The top of a floor-standing laboratory steriliser surrounds the mouth of its pressure vessel. People lean on it, spill media on it and wipe it daily. Origin: vessel axis and floor; y runs to the rear.

- The frame carries it at z 1,028.5. Between the corners, the rails' outer faces are at x ±334, y -302 and y 468.
- Cabinet panels end at z 1,007. Their outer faces are at x ±336.6, y -303 and y 469; water must drip outside them.
- The vessel is already in place. Its rim is 514 mm across, with four lugs on the diagonals, 42 mm wide and reaching radius 272, and a hinge base 110 mm wide reaching y 320.
- Two 22 mm gas struts at x ±280 cross the deck's plane at y 114 with the lid shut and y 205 with it open.
- Two cables rise at x 140 and 175, y 258, in bushes for 16 mm holes.
- Four stainless M6 x 40 studs, separate pieces, are welded under the deck at x ±324, y -200 and 380. They pass through 9.5 mm holes in the side rails, where serrated nuts hold the deck down and earth it.
- A 3 mm silicone seal, glued under the deck, grips the vessel's rim, lugs and hinge base.
- The lid's cover comes down to z 1,038.
- 500 N anywhere along the edge.
- 300 are needed each year.

This is a cover that must shed water and take a leaning person, with the frame close under its edges. I chose 1.5 mm 304 sheet, laser cut, bent, welded at the two front corners and polished: it stands spilt media and wiping without a coating to scratch.

The outline is 675 x 780 mm, so between the corners the edge lies at most 7 mm outside a rail. With 500 N spread over 100 mm, the sheet sees 500 x 7 / (100 x 1.5² / 6) = 93 MPa, even without help from the skirt. At the corners the edge lies further out, which is to be tested.

The skirt reaches 22 mm below the top, ending 1 mm above the panels, and its outer face stands beyond theirs on all sides. Its rear corners are open, to save welding: the 3 mm notch at each begins at y 472, 3 mm behind the panels. At the front such a notch would let water onto the panels, as it would reach in to x ±334.5, y -302, which is 2.1 and 1 mm inside their outer faces. The two front corners are therefore welded shut and ground to the bends' outside radius of 3 mm, which still stands 0.7 mm outside the panels' corners.

The opening follows rim, lugs and hinge base with 1.5 mm all round, which lets the deck be lowered over them; the seal underneath closes this gap to spills. The strut slots are 26 mm wide and run from y 97 to 232, leaving 2 mm beside each strut and about 6 mm or more at the ends of its swing. These slots stay open to spills.

CAD program (build123d, mm):

```python
"""Deck. x and y are the brief's; z = 0 is the deck's top face, 1,030 mm above the floor."""

from build123d import *

DECK_W = 675
DECK_T = 1.5
DECK_SKIRT = 22
BEND_R = 2 * DECK_T  # outside radius of the bends
FRONT = -305
REAR = 475
FLANGE_D = 514
HEAVY_T = 15  # plate of the lugs and the hinge
LUG_ANGLES = (45, 135, 225, 315)
LUG_W = 42
LUG_R = FLANGE_D / 2
HINGE_Y = 290
HINGE_W = 110
STRUT_X, STRUT_SLOT = 280, (26, 97, 232)
CABLE_X = (140, 175)
CABLE_Y = 258
SIDES = (-1, 1)


def folded(plane, points, t, start, end):
    """Sheet along a middle line, bent to an inside radius of one thickness, from start to end along the plane's normal."""
    with BuildPart() as sheet:
        with BuildSketch(plane.offset(start)):
            with BuildLine():
                FilletPolyline(*points, radius=1.5 * t)
            trace(line_width=t)
        extrude(amount=end - start)
    return sheet.part


def rim_outline(out):
    """The flange with its lugs and hinge base, so much larger all round."""
    with BuildSketch(mode=Mode.PRIVATE) as outline:
        Circle(FLANGE_D / 2 + out)
        with PolarLocations(LUG_R, len(LUG_ANGLES), LUG_ANGLES[0]):
            RectangleRounded(2 * (HEAVY_T + out), LUG_W + 2 * out, max(out, 1))
        with Locations((0, HINGE_Y - 10)):
            RectangleRounded(HINGE_W + 2 * out, 80 + 2 * out, max(out, 1))
    return outline.sketch


x, z, low = (DECK_W - DECK_T) / 2, -DECK_T / 2, -DECK_SKIRT
front, rear = FRONT + DECK_T / 2, REAR - DECK_T / 2
slot_w, slot_from, slot_to = STRUT_SLOT
with BuildPart() as corner:  # the weld that closes a front corner, ground to the bends' radius, so that water drips outside the panels
    with BuildSketch(Plane.XZ):
        with BuildLine():
            CenterArc((0, -BEND_R), BEND_R, 0, 90)
            Polyline((0, 0), (0, -BEND_R), (BEND_R - DECK_T, -BEND_R), (BEND_R - DECK_T, low), (BEND_R, low), (BEND_R, -BEND_R))
        make_face()
    revolve(revolution_arc=90)
with BuildPart() as deck:
    add(folded(Plane.XZ, [(-x, low), (-x, z), (x, z), (x, low)], DECK_T, 2 * DECK_T - REAR, -FRONT - 2 * DECK_T))
    add(folded(Plane.YZ, [(front, low), (front, z), (rear, z), (rear, low)], DECK_T, 2 * DECK_T - DECK_W / 2, DECK_W / 2 - 2 * DECK_T))
    with Locations(*(Pos(s * (DECK_W / 2 - BEND_R), FRONT + BEND_R, 0) * Rot(0, 0, turn) for s, turn in zip(SIDES, (180, -90)))):
        add(corner.part)
    with BuildSketch():
        add(rim_outline(1.5))
        with Locations(*((s * STRUT_X, (slot_from + slot_to) / 2) for s in SIDES)):
            SlotOverall(slot_to - slot_from, slot_w, rotation=90)
        with Locations(*((x, CABLE_Y) for x in CABLE_X)):
            Circle(16 / 2)
    extrude(amount=-DECK_T, mode=Mode.SUBTRACT)

result = deck.part
```
